Customers carry a robot of up to 800 kg on a forklift. One blade goes into a pocket on each side of the column.

What the pocket has to suit, measured from its own middle:
- Blades up to 150 mm wide and 60 mm thick, entered by eye.
- A strut joins its inboard side at mid-height, 30 mm along from the middle. On the left robot side the strut's end is 74 mm high and 30 mm wide, on the right 60 mm high and 37 mm wide. Each end needs a flat wall.
- The blade lifts under the roof: 4 kN at rest, 8 kN with jolts. Only the strut holds the pocket.
- Blades scrape it, and hands touch its edges.

One design for both sides, 1,000 pieces a year.

A length of standard rectangular tube already is a pocket, so I saw one off and add nothing. Folding and welding a box from plate would only add seams.

The tube is hot-finished, 200 × 100 × 8 mm in S355, and 184 × 84 mm inside. That gives a driver 34 mm of play in width and 24 mm in height with the largest blade. Between its nominal 12 mm corners the side wall is flat over 76 mm, just enough for the 74 mm strut end.

I cut it 150 mm long, so the strut's end stays well inside the edges. Only one wall is held, so roof and floor act as two arms joined at the far wall. With 8 kN in mid-roof the inboard corner sees about 8,000 × 184 / 4 / 1,600 mm³ = 230 MPa, 65% of the yield of S355; at rest it sees half. A wide blade bears nearer the walls and is milder. A 6 mm wall would see 8,000 × 188 / 4 / 900 mm³ = 418 MPa, 18% over yield. This corner is the weak spot, and a proof lift still has to confirm it. Tumbling takes the saw's burrs off the edges.

The model, in build123d:

```python
"""Fork pocket."""

from functools import cache
from build123d import *

POCKET_W = 200
POCKET_H = 100
POCKET_L = 150
POCKET_WALL = 8  # hot-finished tube, with outside corners of 1.5 walls


@cache
def make_fork_pocket():
    with BuildPart() as part:
        with BuildSketch(Plane.YZ):
            RectangleRounded(POCKET_W, POCKET_H, 1.5 * POCKET_WALL)
            RectangleRounded(POCKET_W - 2 * POCKET_WALL, POCKET_H - 2 * POCKET_WALL, POCKET_WALL, mode=Mode.SUBTRACT)
        extrude(amount=POCKET_L / 2, both=True)
    return part.part


result = make_fork_pocket()
```
